- Two of these join a hydraulic rod to a lug that pushes a fork carrier sideways. The rod must move the carrier but never carry its weight.
- Datum: the rod's axis and the lug's middle plane.
- Lug: rolled plate, 50.8 mm thick, with a 26 mm hole.
- Rod: 25 mm in diameter, with an M12 thread in its end. One M12 screw of class 10.9, 90 mm long with an 18 mm head, passes through both sleeves into the rod.
- The carrier's slide pads wear, so the lug may sink by up to 2.5 mm against the rod.
- Side force: 31 kN pushing, 24 kN pulling. It reverses at every shift.
- End play at the lug: between 0.4 and 0.8 mm in all.
- Greasy, and hard to reach once the forks are on.
- 400 a year.

The screw has to be fully tight while the lug stays loose. Two flanged sleeves that meet inside the hole do both: the screw clamps sleeve against sleeve, and the lug floats between the flanges.

At 25.7 mm from flange to tip, a pair of sleeves would be 0.6 mm longer than a lug of exactly 50.8 mm. Rolled plate of this thickness can be off by a millimetre or more, and a thick lug would be clamped fast. So each barrel is turned 1 mm longer, to 26.7 mm, and each pair is faced at the tips until it is 0.6 mm longer than its own lug is thick. This serves lugs of up to 52.8 mm.

The barrel is 20 mm in a 26 mm hole, which gives 3 mm of drop before the rod takes any weight, if the sleeve sits centred on the screw. Its 13.5 mm bore lets it sit 0.75 mm too high, and the 2.25 mm left is less than the 2.5 mm needed. So let both sleeves hang on the screw while it is tightened: the drop is then 3.75 mm.

The flanges are 38 mm across and 8 mm thick. Pushing, 31 kN presses on the ring outside the hole at 52 MPa, and shear in the flange stays near 50 MPa.

Pulling sets their thickness. Only the barrel and the screw's head back the far flange, so 24 kN bends it with a lever of 6 mm, from the middle of the ring to the barrel. That is 144 N m. On the 262 mm³ section of a 5 mm flange it would make 550 MPa, and C45 yields at 430 MPa at best. At 8 mm the section is 670 mm³ and the bending 215 MPa. The rod has to end 3 mm shorter than a 5 mm flange would let it, which I ask of the cylinder's designer; the screw still reaches at least 20 mm into its thread.

The barrel's wall is only 3.25 mm. A 40 kN clamp, safely above the 24 kN pull, puts 234 MPa in it. That is the yield of mild steel, so I turn the sleeve from C45. Tighten the screw to 80 N m for this clamp: the full torque of class 10.9 would give 60 kN and put 350 MPa in the barrel, past the yield of untreated C45. Both sleeves are the same piece, fitted face to face. The model below shows the sleeve as turned, before its tip is faced.

The part in FreeCAD (millimetres):

```python
"""Rod sleeve.

z = 0 is the flange's outer face, and the barrel points down the rod's axis. Its tip is turned to z = -34.7.
Faced for a lug of exactly 50.8, it ends at z = -33.7 and meets the other sleeve in the lug's middle plane.
"""

import FreeCAD as App
import Part
from FreeCAD import Vector

T51 = 50.8
SHIFT_LUG_T = T51
SLEEVE_D = 20
SLEEVE_FLANGE = 38
SLEEVE_T = 8  # the pull bends the far flange
SLEEVE_PLAY = 0.3
FACING = 1  # spare length at the tip; each pair is faced to suit its own lug
PASS = {3: 3.4, 4: 4.5, 5: 5.5, 6: 6.6, 8: 9, 10: 11, 12: 13.5, 16: 17.5}


def turned(*profile):
    """Revolves corners (diameter, z) about the z axis."""
    points = [Vector(d / 2, 0, z) for d, z in profile]
    section = Part.Face(Part.makePolygon(points + points[:1]))
    return section.revolve(Vector(0, 0, 0), Vector(0, 0, 1), 360)


length = SLEEVE_T + SLEEVE_PLAY + SHIFT_LUG_T / 2 + FACING
result = turned((PASS[12], 0), (SLEEVE_FLANGE, 0), (SLEEVE_FLANGE, -SLEEVE_T), (SLEEVE_D, -SLEEVE_T), (SLEEVE_D, -length), (PASS[12], -length))

Part.show(result)
```
